- Base of a 65 kg benchtop laboratory machine, and floor of the open bay in its front.
- Datum: the cabinet's left front corner; x to the right, y to the back.
- Inside the cabinet: x 4 to 726, y 2 to 300. In the bay, x 154 to 576, the floor must come forward to y 0.
- The bay's folded jambs stand at x 152 to 154 and 576 to 578, back to y 38, and pass below the floor.
- An upright plate 10 mm thick stands on it, with M5 threads at y 125, x 40, 240, 365, 490 and 690. Two corner posts have M5 threads at (12, 17) and (718, 17).
- Rubber feet with M6 studs 7.5 mm long: x 50 and 680, y 85 and 262.
- The rear panel is held at x 150 and 580, 4 mm above the underside.
- Trays, an air duct, filter stops and an earth lead are fixed on top.
- Xylene may drip on it. 150 a year.

The plate has to join everything that stands on the bench, so its threads set the thickness. I take 8 mm mild steel. It gives the 7.5 mm foot studs their full length of thread. It also leaves 2 mm of metal on each side of the M4 threads in the rear edge; a 5 mm plate would leave 0.5 mm.

The laser cuts the outline, and the small holes are drilled and tapped in a jig. The edge stays 0.5 mm clear of the cabinet at the sides and front. Two slots, 9 mm wide and open to the front, let the jambs pass, and between them the floor runs forward to y 0.

The upright plate and the posts are screwed from below through 5.5 mm holes; the feet leave room for the heads. Fourteen M4 threads go right through for trays, duct, filter stops and earth. Powder coating protects the steel. Round the earth lead's thread, at x 140, y 270, a seat 12 mm across is masked on top, because the coating would insulate the lead's terminal from the plate. At 13.5 kg it also puts weight low in the machine.

The model, in CadQuery:

```python
"""Floor plate."""

import math
import cadquery as cq

WIDTH = 730
DEPTH = 304
MIDDLE = WIDTH / 2
SKIN = 2  # painted steel panels
FOOT_H, FLOOR_T = 17, 8
FLOOR_Z = FOOT_H + FLOOR_T
REAR_Y = DEPTH - 2 * SKIN  # inner face of the rear panel
PLATE_Y, PLATE_T = 120, 10
BAY_X = 154
JAMB = 38
POST_Y = 17
POST_SCREW_X = 12
FEET = [(x, y) for y in (85, 262) for x in (50, WIDTH - 50)]
PLATE_FOOT_X = (40, 240, MIDDLE, 490, 690)
REAR_EDGE_X = (150, 580)
BASKET_W = 32
TRACK = 42
GUIDE_PLAY = 0.5
FRONT_GUIDE_OUT = TRACK + BASKET_W / 2 + GUIDE_PLAY
EMPTY_SCREWS = [(175, 22), (232, 22)]
MAT_SCREWS = [(283, 95), (283, 110)]
DONE_SCREW = (326, 20)
FENCE_SCREWS = [(515, 47), (560, 47)]
FAN_X = 380
DUCT_W = 166
FILTER_L = 50
DUCT_SCREWS = [(FAN_X + x, y) for x in (-DUCT_W / 2 - 12, DUCT_W / 2 + 12) for y in (155, 275)]
FILTER_Y = DEPTH - SKIN - FRONT_GUIDE_OUT - 0.1 - FILTER_L
FILTER_STOPS = [(FAN_X + x, FILTER_Y - 3.6) for x in (-50, 50)]
EARTH_AT = (140, 270)
PITCH, CLEAR = {4: 0.7}, {5: 5.5}

floor_screws = [*EMPTY_SCREWS, *MAT_SCREWS, DONE_SCREW, *FENCE_SCREWS, *DUCT_SCREWS]
floor_bolts = [
    *[(x, PLATE_Y + PLATE_T / 2) for x in PLATE_FOOT_X],
    (POST_SCREW_X, POST_Y),
    (WIDTH - POST_SCREW_X, POST_Y),
]


def tapped_blind(size, depth, tip=118):
    """A thread at its major diameter, running along -y; the tap drill goes two pitches further and ends in its point."""
    drill_r = (size - PITCH[size]) / 2
    drill_depth = depth + 2 * PITCH[size]
    point = drill_r / math.tan(math.radians(tip / 2))
    return (
        cq.Workplane("XY")
        .polyline([
            (0, 0),
            (size / 2, 0),
            (size / 2, -depth),
            (drill_r, -depth),
            (drill_r, -drill_depth),
            (0, -drill_depth - point),
        ])
        .close()
        .revolve(360, (0, 0, 0), (0, 1, 0))
    )


edge, notch = 2 * SKIN + 0.5, BAY_X + 1
half = [
    (edge, REAR_Y),
    (edge, SKIN + 0.5),
    (notch - 9, SKIN + 0.5),
    (notch - 9, JAMB + 4),
    (notch, JAMB + 4),
    (notch, 0),
]
notch_ends = cq.selectors.BoxSelector(
    (notch - 10, JAMB + 3, FOOT_H), (WIDTH - notch + 10, JAMB + 5, FLOOR_Z)
)
notch_mouths = cq.selectors.BoxSelector(
    (notch - 10, -1, FOOT_H), (WIDTH - notch + 10, SKIN + 1, FLOOR_Z)
)

part = (
    cq.Workplane("XY", origin=(0, 0, FOOT_H))
    .polyline(half + [(WIDTH - x, y) for x, y in half[::-1]])
    .close()
    .extrude(FLOOR_T)
    .edges("|Z and (<X or >X)")
    .fillet(3)
    .edges("|Z")
    .edges(notch_ends)
    .fillet(4)
    .edges("|Z")
    .edges(notch_mouths)
    .fillet(1)
)

part = (
    part.faces(">Z")
    .workplane(origin=(0, 0, FLOOR_Z))
    .pushPoints(floor_bolts)
    .hole(CLEAR[5])
    .pushPoints(FEET)
    .hole(6)
    .pushPoints([*floor_screws, *FILTER_STOPS, EARTH_AT])
    .hole(4)
)

for x in REAR_EDGE_X:
    part = part.cut(tapped_blind(4, 9.5).translate((x, REAR_Y, FOOT_H + FLOOR_T / 2)))

result = part
```
